- Outer half of a greased gearbox that drives a toy-sized car's wheel.
- Datum: output shaft axis on the joint face; X toward the motor, Z toward the wheel.
- Other half: joint outline X -11.4 to 25, 22.5 wide; tab 5 mm wide out to X -16.4, with a 2.6 mm hole at X -13.9; pegs 1.6 x 2 mm at (-8.4, ±8.25) and (7, ±9.3); 2 mm tapping screws at (21.9, ±4.7), driven from this side.
- Shaft: 5.4 mm, with a thrust collar at Z 7.8.
- Steel pin 2 x 18 at X 11.25, held here, end at Z 10.2; the gear on it ends at Z 7.5.
- Largest gear: 19 mm, on the shaft axis.
- Frame: 1.2 mm sheet against Z 9.4, ending at X 27.5; holes 8 mm at the shaft, 4.4 mm at X 11.25, M3 at (20, ±8.75).
- Motor: 20 mm round, 15 mm across flats, front face at X 25 with a boss 6 x 1.6 mm on it, pulled home by an elastic band.
- Loads: 0.11 N m at stall; up to 3.5 N on the wheel at Z 27; about 50 N outward along the shaft when the wheel is pulled off.
- 6,000 a year.

At 6,000 a year a mould pays, and ABS is stiff enough for the small loads. The box's walls are 1.3 mm, with 1 degree of draft; the motor cradle's are 1.05 to 1.15 mm.

The 19 mm gear sets the width: inside the walls there are 19.9 mm. The shaft runs straight in the plastic with 0.2 mm play, and its boss stops 0.1 mm from the collar to take the thrust. The pin's hole is 0.03 mm undersize, so the pin stays put while gears are dropped onto it.

Two features enter the frame: a 1 mm high pilot round the shaft and a 4 mm peg over the pin. They place the gearbox before the bolts go in. The peg also gives the pin's end its cover.

The screw heads sit in pockets, 0.4 mm below the face, so the frame lies flat. Half a cradle takes the motor, and a hook on it holds the elastic band.

CAD program (build123d, mm):

```python
"""Gearbox cover."""

from math import radians, tan
from build123d import *

UP = (Align.CENTER, Align.CENTER, Align.MIN)
DRAFT = 1
FIT_DRAFT = 0.5  # on shafts and in their bores
PLAY, SEAT_PLAY = 0.2, 0.1  # on the diameter of moulded running fits, and of moulded seats
LEAD_IN = 0.3
BOX_NOSE, BOX_END, BOX_W, BOX_HALF, BOX_R, BOX_EDGE_R = -11.4, 25, 22.5, 9.4, 4.5, 0.8
WALL, ROOT_R = 1.3, 0.5
FLOOR = BOX_HALF - WALL
CRADLE_END, CRADLE_D, CRADLE_HALF = 36.3, 22.3, 8.7
TAB_L, TAB_W, TAB_HOLE_D, TAB_HOLE_X = 5, 5, 2.6, -13.9
BOLT_X = 20
BOLT_SPAN = 17.5
BOLT_HOLE_D = 3.1
BOLT_BOSS_D = 5
BOLTS = [(BOLT_X, s * BOLT_SPAN / 2) for s in (1, -1)]
SHELL_SCREWS = [(21.9, s * 4.7) for s in (1, -1)]
SCREW_BOSS_D = 4
SCREW_SEAT = 7.4
SCREW_HEAD_ROOM = 4.2
SCREW_CLEAR = 2.2
PEGS = [(x, s * y) for x, y in ((-8.4, 8.25), (7, 9.3)) for s in (1, -1)]
PEG_D = 1.6
PEG_L = 2
PEG_BOSS_D = 3.5
BUMP_D, BUMP_H = 4, 1.8  # clocks the gearbox in the frame
JOURNAL_BOSS_D, PILOT_H = 7.6, 1  # the boss round the shaft goes on into the frame as its pilot
LUG_X, LUG_L, LUG_W, LUG_H, HOOK_L, HOOK_GAP = 29.6, 1.6, 3.6, 1.8, 0.8, 0.8
CENTRES = 11.25
SMALL_Z = (3.1, 4.7, 7.5)
OUTPUT_Z = (5.1, 7.5, 7.8)  # back, face, thrust collar
END_FLOAT = 0.1
GEAR_PIN_D = 2
GEAR_PIN_TOP = 10.2
GEAR_PIN_PRESS = 0.03
SHAFT_D = 5.4
SHAFT_L = 37
FLAT_L = 8
FLAT_Z = SHAFT_L / 2 - FLAT_L
MOTOR_D = 20
MOTOR_FLATS = 15
MOTOR_L = 25
FRONT_BOSS = (6, 1.6)


def flatted(diameter, flats):
    """A circle with two flats square to Y."""
    with BuildSketch() as outline:
        Circle(diameter / 2)
        Rectangle(2 * diameter, flats, mode=Mode.INTERSECT)
    return outline.sketch


def gearbox_outline(inset=0):
    with BuildSketch() as outline:
        with Locations(((BOX_NOSE + BOX_END) / 2, 0)):
            Rectangle(BOX_END - BOX_NOSE - 2 * inset, BOX_W - 2 * inset)
        fillet(outline.vertices().group_by(Axis.X)[0], BOX_R - inset)
    return outline.sketch


def boss(diameter, height, draft=DRAFT):
    """A round boss that widens from its free end at z = 0 to its root."""
    with BuildPart() as post:
        Cone(diameter / 2, diameter / 2 + height * tan(radians(draft)), height, align=UP)
    return post.part


def bore(diameter, height):
    """A cored hole that has this diameter at its far end, and widens toward z = 0."""
    with BuildPart() as pin:
        Cone(diameter / 2 + height * tan(radians(FIT_DRAFT)), diameter / 2, height, align=UP)
    return pin.part


def mouth(diameter):
    """The lead-in of a hole that starts at z = 0."""
    with BuildPart() as cone:
        Cone(diameter / 2 + LEAD_IN, diameter / 2 - LEAD_IN, 2 * LEAD_IN, align=UP)
    return cone.part


def journal_d(from_flats):
    """The output shaft thickens by its draft from the flats toward the gear."""
    return SHAFT_D + 2 * from_flats * tan(radians(FIT_DRAFT))


def gearbox_half(shaft_boss_z, pin_boss_z):
    """What both halves of the gearbox share. The parting face is z = 0; the bosses end at the heights given."""
    with BuildPart() as half:
        extrude(gearbox_outline(), amount=BOX_HALF, taper=DRAFT)
        fillet(half.edges().group_by(Axis.Z)[-1], BOX_EDGE_R)
        extrude(Plane.YZ.offset(BOX_END - WALL / 2) * flatted(CRADLE_D, 2 * CRADLE_HALF), amount=CRADLE_END - BOX_END + WALL / 2)
        split(bisect_by=Plane.XY)
        with Locations((BOX_NOSE - TAB_L, 0)):
            Box(TAB_L + WALL / 2, TAB_W, WALL, align=(Align.MIN, Align.CENTER, Align.MIN))
        with BuildPart(mode=Mode.SUBTRACT) as room:
            extrude(gearbox_outline(WALL), amount=FLOOR, taper=DRAFT)
            fillet(room.edges().group_by(Axis.Z)[-1], ROOT_R)
            for places, diameter in ((BOLTS, BOLT_BOSS_D), (SHELL_SCREWS, SCREW_BOSS_D), (PEGS, PEG_BOSS_D)):
                with Locations(*places):
                    add(boss(diameter, BOX_HALF), mode=Mode.SUBTRACT)
            with Locations((0, 0, shaft_boss_z)):
                add(boss(JOURNAL_BOSS_D, BOX_HALF), mode=Mode.SUBTRACT)
            with Locations((CENTRES, 0, pin_boss_z)):
                add(boss(GEAR_PIN_D + 2 * WALL, BOX_HALF), mode=Mode.SUBTRACT)
        with BuildPart(mode=Mode.SUBTRACT):
            extrude(Plane.YZ.offset(BOX_END - 1) * flatted(MOTOR_D + PLAY, MOTOR_FLATS + SEAT_PLAY), amount=MOTOR_L)
            split(bisect_by=Plane((BOX_END, 0, MOTOR_FLATS / 2), z_dir=(1, 0, -tan(radians(DRAFT)))))
        with BuildSketch(Plane.YZ.offset(BOX_END)):
            Circle((FRONT_BOSS[0] + SEAT_PLAY) / 2)
        extrude(amount=-FRONT_BOSS[1] - SEAT_PLAY, mode=Mode.SUBTRACT)
        # Hook for the motor strap, with a window under it for the mould's steel.
        with BuildSketch(Plane.XZ):
            with Locations((LUG_X, CRADLE_HALF)):
                Polygon((0, 0), (LUG_L, 0), (LUG_L - 0.5, LUG_H), (-HOOK_L, LUG_H), (-HOOK_L, HOOK_GAP), (0, HOOK_GAP), align=None)
        extrude(amount=LUG_W / 2, both=True)
        with Locations((LUG_X, 0, CRADLE_HALF)):
            Box(HOOK_L + 0.4, LUG_W + 0.4, 2 * WALL, align=(Align.MAX, Align.CENTER, Align.MAX), mode=Mode.SUBTRACT)
        add(bore(journal_d(FLAT_Z - BOX_HALF) + PLAY, BOX_HALF), mode=Mode.SUBTRACT)
        with Locations((0, 0, shaft_boss_z)):
            add(mouth(journal_d(FLAT_Z - shaft_boss_z) + PLAY), mode=Mode.SUBTRACT)
        with Locations((CENTRES, 0, pin_boss_z)):
            add(mouth(GEAR_PIN_D + SEAT_PLAY), mode=Mode.SUBTRACT)
        with Locations((TAB_HOLE_X, 0)):
            Hole(TAB_HOLE_D / 2)
    return half.part


with BuildPart() as cover:
    add(gearbox_half(OUTPUT_Z[2] + END_FLOAT, SMALL_Z[2] + END_FLOAT))
    with Locations((CENTRES, 0, BOX_HALF)):
        Cylinder(BUMP_D / 2, BUMP_H, align=UP)
    chamfer(cover.edges().group_by(Axis.Z)[-1], LEAD_IN)
    with Locations((0, 0, BOX_HALF)):
        Cone(JOURNAL_BOSS_D / 2, JOURNAL_BOSS_D / 2 - PLAY, PILOT_H, align=UP)
    add(bore(journal_d(FLAT_Z - BOX_HALF - PILOT_H) + PLAY, BOX_HALF + PILOT_H), mode=Mode.SUBTRACT)
    with Locations((CENTRES, 0)):
        Cylinder((GEAR_PIN_D - GEAR_PIN_PRESS) / 2, GEAR_PIN_TOP, align=UP, mode=Mode.SUBTRACT)
    with Locations(*[(*at, SCREW_SEAT - WALL) for at in SHELL_SCREWS]):
        add(boss(SCREW_HEAD_ROOM + 1.6, FLOOR - SCREW_SEAT + WALL + 0.2))
    with Locations(*BOLTS):
        add(bore(BOLT_HOLE_D, BOX_HALF), mode=Mode.SUBTRACT)
    with Locations(*SHELL_SCREWS):
        add(bore(SCREW_CLEAR, SCREW_SEAT), mode=Mode.SUBTRACT)
        with Locations((0, 0, SCREW_SEAT)):
            Cylinder(SCREW_HEAD_ROOM / 2, BOX_HALF, align=UP, mode=Mode.SUBTRACT)
    with Locations(*PEGS):
        add(bore(PEG_D + SEAT_PLAY, 2 * PEG_L), mode=Mode.SUBTRACT)

result = cover.part
```
